A motorized camera head needs an output shaft for each of its two axes. Heights z run inward from the housing's output face.
1. It turns in two 6804 bearings (20 x 32 x 7 mm, inner ring 23.8 mm across). The inner rings start at z 1.56 and 21.14, with a spacer between them, and must be clamped by way of this shaft.
2. Inside, a pulley presses on the upper ring at z 28.14. Its web lies at z 29.3, with three M2.5 screws and a 2.5 mm dowel on a 7 mm radius; the dowel is at 0°, the screws at 60°, 180° and 300°.
3. Outside, a foot or hub starts 0.6 mm off the housing. It has a 23 mm recess 2.4 mm deep, a central M4 screw, and a 3 mm dowel at 7.5 mm radius, 0°.
4. Peak torque is 4.4 N m. A 59 N load hangs 144 mm outside the lower bearing's centre.
5. Weight matters. 1,600 a year.

The bearings fix the diameter at 20 mm, and strength is not the limit: 59 N x 144 mm = 8.5 N m, which is 11 MPa on a 20 mm section. So the shaft can be hollow, bored 8.5 mm from the inside down to z 13. That leaves 1.5 mm between the bore and the M2.5 threads.

It is turned from 303 stainless, which cuts freely and needs no coating on its bearing seats.

A 22.97 mm nose forms the shoulder at z 1.56. It presses on the lower inner ring and stays inside that ring's 23.8 mm. The shaft ends at z 29, 0.3 mm short of the pulley's web, so the pulley screws pull on the rings and not on the shaft's end.

The nose stands 3 mm out of the housing, across the gap and to the recess's floor. Its dowel can carry the torque alone: 4.4 / 0.0075 = 590 N, or 83 MPa on a 3 mm pin.

The model, in build123d:

```python
"""Spindle."""

import math
from build123d import *

PITCH = {2: 0.4, 2.5: 0.45, 3: 0.5, 4: 0.7, 6.35: 1.27}
CORE = {2: 1.6, 2.5: 2.05, 3: 2.5, 4: 3.3, 6.35: 5.1}
RUN_OUT = 1.6  # pitches drilled past a blind thread
REAM_ROOM = 0.6  # drilled past a reamed hole
PIN_FIT = 0.02
LEAD_IN = 0.3  # chamfer at the mouth of a fit
MAIN_BEARING = (20, 32, 7, 23.8)  # 6804: bore, outside, width, inner ring
BEARING_Z = (1.5, 21.2)
PRELOAD = 0.06  # the inner rings are drawn together, each by half its bearing's end play and 0.01; the inner spacer is faced to suit its pair
INNER_Z = (BEARING_Z[0] + PRELOAD, BEARING_Z[1] - PRELOAD)
SPINDLE_NOSE_D, SPINDLE_NOSE_Z, SPINDLE_TOP, SPINDLE_THREAD = 23, -3, 29, 10
SPINDLE_BORE = (8.5, 13)  # hollow down to here
DRIVE_DOWEL_R, DRIVE_DOWEL_D, DRIVE_DOWEL_L = 7.5, 3, 6
PULLEY_CIRCLE, PULLEY_THREAD, PULLEY_DOWEL_D, PULLEY_DOWEL_L = 7, 6.5, 2.5, 6
NOSE_D = SPINDLE_NOSE_D - 0.03
SPINDLE_PROFILE = [(MAIN_BEARING[0] - 0.6, SPINDLE_TOP), (MAIN_BEARING[0], SPINDLE_TOP - 0.3), (MAIN_BEARING[0], INNER_Z[0]), (NOSE_D, INNER_Z[0])]
DOWN = (Align.CENTER, Align.CENTER, Align.MAX)
Z = Vector(0, 0, 1)


def polar(r, angle, centre=(0, 0)):
    return centre[0] + r * math.cos(math.radians(angle)), centre[1] + r * math.sin(math.radians(angle))


def on(normal, *points):
    """Places on a face that looks along normal."""
    return Locations(*[Plane(origin=p, z_dir=normal).location for p in points])


def bolt_circle(r, z, start=60):
    return [(*polar(r, start + 120 * k), z) for k in range(3)]


def bore(d, depth):
    Cylinder(d / 2, depth, align=DOWN, mode=Mode.SUBTRACT)


def drilled(d, depth):
    bore(d, depth)
    with Locations((0, 0, -depth)):
        Cone(0, d / 2, 0.3 * d, align=DOWN, mode=Mode.SUBTRACT)


def tapped(d, depth):
    bore(d, depth)
    drilled(CORE[d], depth + RUN_OUT * PITCH[d])


def seat(d, depth):
    bore(d, depth)
    Cone(d / 2, d / 2 + LEAD_IN, LEAD_IN, align=DOWN, mode=Mode.SUBTRACT)


def reamed(d, depth):
    seat(d, depth)
    drilled(d - 0.2, depth + REAM_ROOM)


def outline(*corners):
    """A polygon whose corners (x, y, r) are rounded."""
    with BuildSketch() as sketch:
        Polygon(*[c[:2] for c in corners], align=None)
        for x, y, r in (c for c in corners if len(c) > 2):
            fillet(sketch.vertices().sort_by_distance((x, y, 0))[0], r)
    return sketch.sketch


def turned(*profile):
    """A half section (d, z) revolved about z."""
    revolve(Plane.XZ * outline(*[(d / 2, z) for d, z in profile]), axis=Axis.Z)


with BuildPart() as part:
    turned((0, SPINDLE_TOP), *SPINDLE_PROFILE, (NOSE_D, SPINDLE_NOSE_Z + LEAD_IN), (NOSE_D - 2 * LEAD_IN, SPINDLE_NOSE_Z), (0, SPINDLE_NOSE_Z))
    with on(-Z, (0, 0, SPINDLE_NOSE_Z)):
        tapped(4, SPINDLE_THREAD)
    with Locations((0, 0, SPINDLE_TOP)):
        drilled(SPINDLE_BORE[0], SPINDLE_TOP - SPINDLE_BORE[1])
    with on(-Z, (DRIVE_DOWEL_R, 0, SPINDLE_NOSE_Z)):
        reamed(DRIVE_DOWEL_D - PIN_FIT, DRIVE_DOWEL_L / 2 + 0.5)
    with Locations(*bolt_circle(PULLEY_CIRCLE, SPINDLE_TOP)):
        tapped(2.5, PULLEY_THREAD)
    with Locations((PULLEY_CIRCLE, 0, SPINDLE_TOP)):
        reamed(PULLEY_DOWEL_D - PIN_FIT, PULLEY_DOWEL_L - 2)

result = part.part
```
